This is the bottom housing of a dashboard robot, 20,000 a year, for -30 to 85 °C. Measured from the turning axis and the dashboard, with 90° at the back, it stands on a tape ring 65/50 mm across and 1 mm thick; takes four 4 mm posts that end 28 mm up, on a 28.6 mm radius at 30, 150, 210 and 330°; carries a soft tyre of 71.3 mm bore, whose upper bead lies 31.8 mm up, with a 3 x 2 mm tooth under it at the front; and holds a 63 x 2 mm steel plate with 2.6 mm holes on a 27.3 mm radius at 90, 240 and 300°, 9 mm wide notches in its edge at the four posts and a 14 x 12 mm window round the motor. It must pass a 12.35 x 6.5 mm plug at the back, 10.8 mm up, and a 9 mm button at 180°, 18 mm up, clear a 12 x 10 mm motor that ends 3 mm up, 20.5 mm in front, let a 45.5 mm magnetic puck with a 17.5 mm wide front notch touch the plate, and bear 50 N sideways 40 mm up.

A cup with a 1.6 mm wall, moulded in PC-ABS for the heat, does all this in one piece. Its rim is 72.8 mm across, so the tyre is stretched by 2 % and grips; a notch in the rim takes the tyre's tooth and keeps the openings in line.

Four columns rise to the posts. Each has a 1 mm deep socket that locates its post, and a counterbore from below, so the tape hides the screws. The side load acts 12 mm above the posts' ends and asks 50 x 12 / 28.6 = 21 N of two screws, little for 2 mm screws.

Three 2.4 mm studs pass through the plate and are heat-staked over it. The floor is open to 46 mm for the puck, except for a 17 mm tongue that keys it and covers the motor. A 0.5 mm recess there leaves 0.9 mm under the motor. Only the plug's port and the button's hole need slides.

The part in CadQuery (millimetres):

```python
"""Base cup. Three studs pass through the ballast plate and are heat-staked over it."""

import math
import cadquery as cq

DRAFT = 0.6  # degrees, on bosses, ribs and hidden walls
WALL = 1.6
BOSS_D = 4.0
CLEAR_D = 2.3
SINK_D = 4.4
LEAD_IN, CORNER = 0.3, 0.5  # chamfers that guide a piece in; the radius of moulded inside corners
WELL_WALL = 1.2
MODULE = 0.6
WHEEL_TEETH = 51
PINION_TEETH = 17
CENTRES = MODULE * (WHEEL_TEETH + PINION_TEETH) / 2 + 0.1  # from the turning axis to the motor's, set by the gears between them
MOTOR_W = 12
MOTOR_H = 10
BUTTON_D = 9
BUTTON_PLAY = 0.2
SWITCH_AXIS_H = 4
BASE_BOARD_Z = 12.4
BASE_BOARD_T = 1.6
USB_H = 3.26
PORT_W = 13
PORT_H = 7
PORT_CORNER = 1
CUP_R = 36.4
CUP_LOW = 1
CUP_TOP = 31.8
CUP_CORNER = 1.8
CUP_SCREW_R, CUP_SCREW_ANGLES, CUP_BOSS_Z, CUP_SOCKET, RIB_T = 28.6, (30, 150, 210, 330), 28, 1, 1
KEY_W, KEY_H, KEY_PLAY = 3, 2, 0.1  # a tooth in the tyre keeps its port over the cup's
BALLAST_T = 2
MOTOR_ROOM = 1
MOTOR_RECESS = 0.5
STAKE_R, STAKE_ANGLES, STAKE_D, STAKE_HEAD_D, STAKE_HEAD_H = 27.3, (90, 240, 300), 2.4, 4, 0.9
MOUNT_SEAT_D, MOUNT_KEY_W, MOUNT_KEY_Y = 46, 17, -13  # keyed seat for the puck of a magnetic dashboard mount, an accessory: its magnets touch the bare plate
SLOPE = math.tan(math.radians(DRAFT))
WELL_D = SINK_D + 2 * WELL_WALL
BASE_BOARD_TOP = BASE_BOARD_Z + BASE_BOARD_T
BUTTON_Z = BASE_BOARD_TOP + SWITCH_AXIS_H
PORT_Z = BASE_BOARD_Z - USB_H / 2
CUP_FLOOR = CUP_LOW + WALL


def polar(r, angle):
    return r * math.cos(math.radians(angle)), r * math.sin(math.radians(angle))


CUP_SCREWS = [polar(CUP_SCREW_R, a) for a in CUP_SCREW_ANGLES]
STAKES = [polar(STAKE_R, a) for a in STAKE_ANGLES]


def turned(points):
    """A shape turned about Z from its half section of straight lines. A point's third number rounds that corner."""
    section = cq.Sketch().polygon([point[:2] for point in points + points[:1]])
    for x, y, r in (point for point in points if len(point) == 3):
        section = section.reset().vertices(cq.selectors.NearestToPointSelector((x, y, 0))).fillet(r)
    return cq.Workplane("XZ").placeSketch(section.reset()).revolve(360, (0, 0, 0), (0, 1, 0))


def boss(at, d, tip, root):
    """A drafted boss on a flat wall, rounded at its root."""
    foot = d / 2 + (tip - root) * SLOPE
    skirt = foot + CORNER + 0.1
    return turned([(0, tip), (d / 2, tip), (foot, root, CORNER), (skirt, root), (skirt, root - 0.3), (0, root - 0.3)]).translate((*at, 0))


def rib(x0, x1, thick, tip, root, angle=0):
    """A drafted rib that runs out from x0 to x1, turned about Z."""
    grow = abs(root - tip) * SLOPE
    return (
        cq.Workplane("XY", origin=((x0 + x1) / 2, 0, root))
        .rect(x1 - x0 + 2 * grow, thick + 2 * grow)
        .workplane(offset=tip - root)
        .rect(x1 - x0, thick)
        .loft(ruled=True)
        .rotate((0, 0, 0), (0, 0, 1), angle)
    )


def screw_hole(at):
    """The counterbore from below, the clearance hole and the socket for a post."""
    sink, socket = SINK_D / 2, (BOSS_D + 0.15) / 2
    seat = CUP_BOSS_Z - WALL
    return turned([
        (0, CUP_LOW), (sink + (seat - CUP_LOW) * SLOPE, CUP_LOW), (sink, seat),
        (CLEAR_D / 2, seat), (CLEAR_D / 2, CUP_BOSS_Z),
        (socket, CUP_BOSS_Z), (socket + 0.2 * CUP_SOCKET, CUP_BOSS_Z + CUP_SOCKET), (0, CUP_BOSS_Z + CUP_SOCKET),
    ]).translate((*at, 0))


def port(start, end):
    """The relief for a USB-C plug, from y = start out to y = end."""
    def section(y):
        grow = 2 * (y - CUP_R + WALL) * SLOPE * 2
        return cq.Sketch().rect(PORT_H + grow, PORT_W + grow).vertices().fillet(PORT_CORNER + grow / 2).reset()

    return (
        cq.Workplane("ZX", origin=(0, start, PORT_Z))
        .placeSketch(section(start), section(end).moved(cq.Location(cq.Vector(0, 0, end - start))))
        .loft(ruled=True)
    )


def button_hole(play, end):
    """Along -X, from inside the cup out to end."""
    start, r = CUP_R - 3, BUTTON_D / 2 + play
    length = end - start
    return cq.Workplane(obj=cq.Solid.makeCone(r, r + length * SLOPE, length, cq.Vector(-start, 0, BUTTON_Z), cq.Vector(-1, 0, 0)))


def cup_radius(z):
    return CUP_R - (CUP_TOP - z) * SLOPE


def mount_seat():
    """The opening in the cup's floor. It widens downward as a lead-in; the tongue that covers the motor is its key."""
    def section(grow):
        r, x, y = MOUNT_SEAT_D / 2 + grow, MOUNT_KEY_W / 2 - grow, MOUNT_KEY_Y - grow
        foot = -math.sqrt(r**2 - x**2)
        return (
            cq.Sketch()
            .segment((-x, foot), (-x, y))
            .segment((-x, y), (x, y))
            .segment((x, y), (x, foot))
            .arc((x, foot), (0, r), (-x, foot))
            .assemble()
            .reset()
            .vertices()
            .fillet(1.5)
            .reset()
        )

    return (
        cq.Workplane("XY", origin=(0, 0, CUP_LOW))
        .placeSketch(section(LEAD_IN), section(0).moved(cq.Location(cq.Vector(0, 0, WALL))))
        .loft(ruled=True)
    )


corner, plate_top = CUP_LOW + CUP_CORNER, CUP_FLOOR + BALLAST_T
cup = turned([(0, CUP_LOW), (cup_radius(corner) - CUP_CORNER, CUP_LOW), (cup_radius(corner), corner), (CUP_R, CUP_TOP), (CUP_R - WALL, CUP_TOP),
              (cup_radius(CUP_FLOOR) - WALL, CUP_FLOOR, 2 * CORNER), (0, CUP_FLOOR)])
for at, angle in zip(CUP_SCREWS, CUP_SCREW_ANGLES):
    cup = cup.union(boss(at, WELL_D, CUP_BOSS_Z + CUP_SOCKET, CUP_FLOOR))
    cup = cup.union(rib(CUP_SCREW_R + 2, CUP_R - WALL + 0.4, RIB_T, CUP_BOSS_Z - 2, CUP_FLOOR - 0.2, angle))
for at in CUP_SCREWS:
    cup = cup.cut(screw_hole(at))
cup = cup.cut(port(CUP_R - 3, CUP_R + 1)).cut(button_hole(BUTTON_PLAY, CUP_R + 1)).cut(mount_seat())

# the notch in the rim for the tyre's tooth
notch = (
    cq.Workplane("XY")
    .box(KEY_W + 2 * KEY_PLAY, WALL + 0.8 + 3 * KEY_PLAY, KEY_H + KEY_PLAY + 0.5, centered=False)
    .translate((-KEY_W / 2 - KEY_PLAY, -CUP_R - 0.8, CUP_TOP - KEY_H - KEY_PLAY))
)
cup = cup.cut(notch)

# room under the motor
motor_room = (
    cq.Workplane("XY", origin=(0, -CENTRES, CUP_FLOOR - MOTOR_RECESS))
    .box(MOTOR_W + 2 * MOTOR_ROOM, MOTOR_H + 2 * MOTOR_ROOM, MOTOR_RECESS, centered=(True, True, False))
    .edges("|Z")
    .fillet(2)
)
cup = cup.cut(motor_room)

studs = cq.Workplane("XY", origin=(0, 0, CUP_FLOOR)).pushPoints(STAKES).circle(STAKE_D / 2).extrude(BALLAST_T)
heads = cq.Workplane("XY", origin=(0, 0, plate_top)).pushPoints(STAKES).circle(STAKE_HEAD_D / 2).extrude(STAKE_HEAD_H)
cup = cup.union(studs).union(heads)

result = cup
```
